Two flat belts of a wafer conveyor are tensioned by moving their idler pulleys. Design the sliding head that carries both. Datum: middle of the top of its post, x outward along the belts, y rearward, z up, in mm.

- **Post:** 25 square. M4 threads on a 13.4 square lie about 9 below its top and can slide 4 outward with the head. A 4 mm dowel stands 6 proud at the centre, for a tension screw to push on.
- **Pulley axles:** one each side, axis x 8.5, z 8. Each has a 6 mm spigot, 14 long, with a flat on its underside 7 in. Their washers bear at y ±34.
- **Belts:** 40 N each towards −x, at y ±42.5.

A chuck comes to x −18.5 and may run on by 5 in a crash. Wafers pass at z 24.3 and need 3 clear. Tension is set on the installed machine, from above and from the outer end. Make 120 a year.

The chuck decides the inner end. At x −12.5 the head is flush with the post and leaves 6 mm, of which a crash uses about 5. Every adjustment must therefore go outward. A slot for the dowel runs 4 mm one way only, and its closed end stops the head from coming nearer.

An M4 thread along the middle takes the tension screw, which moves the head 0.7 mm a turn. Four M4 screws then clamp it from above, with their heads sunk 4.4 mm deep. The top is at z 17, below the limit of 21.

Underneath, a groove 2 mm deep bears on the post's back with its rear wall. That keeps the axles square to the belts while the head slides.

Each axle sits in a 6 mm bore, 16 mm deep, held by an M4 set screw from below. Each side also has a free M4 thread. The head is milled from 6061-T6 in one piece, so both axles share one block and the belts keep equal centres.

The part in build123d (millimetres):

```python
"""Idler head. Origin on the middle of the post's top."""

from build123d import *

DOWN = (0, 0, -1)
RIGHT = (1, 0, 0)
HANGS = (Align.CENTER, Align.CENTER, Align.MAX)
CUT = Mode.SUBTRACT
SIDES = (-1, 1)
PITCH = {1.6: 0.35, 2: 0.4, 2.5: 0.45, 3: 0.5, 4: 0.7, 5: 0.8, 6: 1}  # ISO metric coarse
CLEARANCE = {1.6: 1.8, 2: 2.4, 3: 3.4, 4: 4.5, 5: 5.5, 6: 6.6}
COUNTERBORE = {3: 6, 4: 8, 5: 10, 6: 11}
LEAD_IN = 0.4


def both(x, y):
    """A place and its mirror images about both centre lines."""
    return sorted({(i * x, j * y) for i in SIDES for j in SIDES})


def across(length, middle=0):
    return middle - length / 2, middle + length / 2


DOWEL_D = 4
PULLEY_X = 203
PULLEY_Z = 132
POST_X = 194.5
POST_SIDE = 25
POST_TOP = 124
IDLER_HEAD_X, IDLER_HEAD_W, IDLER_HEAD_H, IDLER_HEAD_EDGE = (-POST_SIDE / 2, 17.5), 68, 17, 0.5  # from the middle of the post's top
IDLER_HEAD_GROOVE, IDLER_HEAD_LAP = (-17, POST_SIDE / 2), 2  # the post bears on its rear wall
IDLER_HEAD_PITCH, IDLER_HEAD_SINK = 13.4, 4.4
IDLER_HEAD_SCREWS = both(IDLER_HEAD_PITCH / 2, IDLER_HEAD_PITCH / 2)
TAKE_UP = 4
TENSION_PIN_ROOM = 7
TENSION_SCREW_H = 4
PIN_SLOT = [(-TAKE_UP, 0), (0, 0)]
AXLE_X, AXLE_H = PULLEY_X - POST_X, PULLEY_Z - POST_TOP
SPARE_X, SPARE_H, SPARE_THREAD = -6.5, 7, 8  # a free M4 in each side of the head
SPIGOT_D = 6
SPIGOT_HOLE = 16
SPIGOT_SCREW = 7
AXLE_SCREW_Y = IDLER_HEAD_W / 2 - SPIGOT_SCREW


def facing(way, place):
    """A location whose z points the given way."""
    return Plane(place, z_dir=way).location


def on_face(way, places):
    """Places on a face that looks the given way."""
    return Locations(*[facing(way, p) for p in places])


def on_top(z, places):
    return Locations(*[(x, y, z) for x, y in places])


def underneath(z, places):
    return on_face(DOWN, [(x, y, z) for x, y in places])


def block(x, y, z, mode=Mode.ADD):
    """A pad or pocket between two limits on each axis."""
    with Locations((min(x), min(y), min(z))):
        Box(abs(x[1] - x[0]), abs(y[1] - y[0]), abs(z[1] - z[0]), align=Align.MIN, mode=mode)


def bore(d, depth):
    Cylinder(d / 2, depth, align=HANGS, mode=CUT)


def tapped(size, depth):
    """A blind thread, with its core drilled three pitches deeper."""
    bore(size, depth)
    bore(round(size - PITCH[size], 2), depth + 3 * PITCH[size])


def counterbored(size, sink, through):
    bore(CLEARANCE[size], through)
    bore(COUNTERBORE[size], sink)


def lead_in(d):
    Cone(0, d / 2 + LEAD_IN, d / 2 + LEAD_IN, align=HANGS, mode=CUT)


def track(points, width):
    """The path of an end mill through the points, in a sketch."""
    for a, b in zip(points, points[1:]):
        SlotCenterPoint(((a[0] + b[0]) / 2, (a[1] + b[1]) / 2), b, width)


def top_edges(part):
    return part.edges().group_by(Axis.Z)[-1]


with BuildPart() as part:
    block(IDLER_HEAD_X, across(IDLER_HEAD_W), (-IDLER_HEAD_LAP, IDLER_HEAD_H))
    chamfer(top_edges(part), IDLER_HEAD_EDGE)
    block(IDLER_HEAD_X, IDLER_HEAD_GROOVE, (-IDLER_HEAD_LAP, 0), CUT)
    with on_top(IDLER_HEAD_H, IDLER_HEAD_SCREWS):
        counterbored(4, IDLER_HEAD_SINK, IDLER_HEAD_H)
    with BuildSketch():
        track(PIN_SLOT, CLEARANCE[DOWEL_D])
    extrude(amount=TENSION_PIN_ROOM, mode=CUT)
    with on_face(RIGHT, [(IDLER_HEAD_X[1], 0, TENSION_SCREW_H)]):
        bore(4, IDLER_HEAD_X[1])  # tapped through
    for s in SIDES:
        with on_face((0, s, 0), [(AXLE_X, s * IDLER_HEAD_W / 2, AXLE_H)]):
            bore(SPIGOT_D, SPIGOT_HOLE)
            lead_in(SPIGOT_D)
        with on_face((0, s, 0), [(SPARE_X, s * IDLER_HEAD_W / 2, SPARE_H)]):
            tapped(4, SPARE_THREAD)
    with underneath(-IDLER_HEAD_LAP, [(AXLE_X, s * AXLE_SCREW_Y) for s in SIDES]):
        bore(4, IDLER_HEAD_LAP + AXLE_H)  # set screws

result = part.part
```
